Pull handles on the booth side of an air shower's doors stand on two feet each. Nothing may show in front that loosens or traps dirt.

- The handle is stainless tube, 22 mm outside with a wall of 1.5. It meets the foot square, 9 above the door's face, and the joint must be lasting and smooth.
- A stud is already fixed in the door. Its head is 16 in diameter and stands 8 above the face, with a groove 4.2 wide and 13 in diameter, centred 4 above the face. A screw head 10 wide stands on it, up to 14 above the face.
- The handle with both feet is pushed over two such heads and then locked. The locking point must be reached from below.
- A hard pull on the handle is 500 N, so 250 N for each foot, straight off the door.
- It is gripped with gloves and wiped with alcohol.
- Quantity: 1,200 a year.

Every surface here is round about one axis except the lock, so the foot is turned from stainless 304 bar, which welds to the tube and polishes with it.

The bore is 16.5, to slip over the stud's head, and runs right through to clear the screw. Above the 9 mm rose a spigot of 18.7 enters the tube's bore of 19 by 7 mm, which lines the joint up for welding. The spigot has a chamfer to start it.

The rose is 38 in diameter. That leaves 10.7 of metal beside the bore for an M4 thread, drilled from one side 4 above the door. A set screw 12 long then reaches the groove's floor and ends half a millimetre under the rim, out of sight below. The pull shears it at 250 N / 7.8 mm2 = 32 MPa. The rose's upper edge is bevelled, so a cloth runs over it.

The part in FreeCAD (millimetres):

```python
"""Inner handle foot."""

import FreeCAD as App
import Part
from FreeCAD import Vector

LEAD_IN = 0.5
HANDLE_D = 22
HANDLE_WALL = 1.5
ROSE_D, ROSE_T = 38, 9
FOOT_H = 16
FOOT_BORE = 16.5
GRUB_Z = 4


def holes(shape, plane, spots, d, reach):
    """Round holes at the spots of a plane, as deep as the reach to each side of it."""
    for x, y in spots:
        hole = Part.makeCylinder(d / 2, 2 * reach)
        hole.Placement = plane * App.Placement(Vector(x, y, -reach), App.Rotation())
        shape = shape.cut(hole)
    return shape


def turned(*profile):
    """A profile of radii and heights, revolved about the Z axis."""
    points = [Vector(r, 0, z) for r, z in profile]
    half = Part.Face(Part.makePolygon(points + points[:1]))
    return half.revolve(Vector(0, 0, 0), Vector(0, 0, 1), 360)


def handle_foot(bore):
    """A rose with a spigot that enters the tube."""
    spigot, rim = HANDLE_D / 2 - HANDLE_WALL - 0.15, ROSE_D / 2
    return turned(
        (bore / 2, 0),
        (rim - 0.3, 0),
        (rim, 0.3),
        (rim, ROSE_T - 2),
        (rim - 3, ROSE_T),
        (spigot, ROSE_T),
        (spigot, FOOT_H - LEAD_IN),
        (spigot - LEAD_IN, FOOT_H),
        (bore / 2, FOOT_H),
    )


foot = handle_foot(FOOT_BORE)
side = App.Placement(
    Vector(ROSE_D / 2, 0, 0),
    App.Rotation(Vector(0, 1, 0), Vector(0, 0, 1), Vector(1, 0, 0), "ZXY"),
)
foot = holes(foot, side, [(0, GRUB_Z)], 4, ROSE_D / 2)

result = foot
Part.show(result)
```
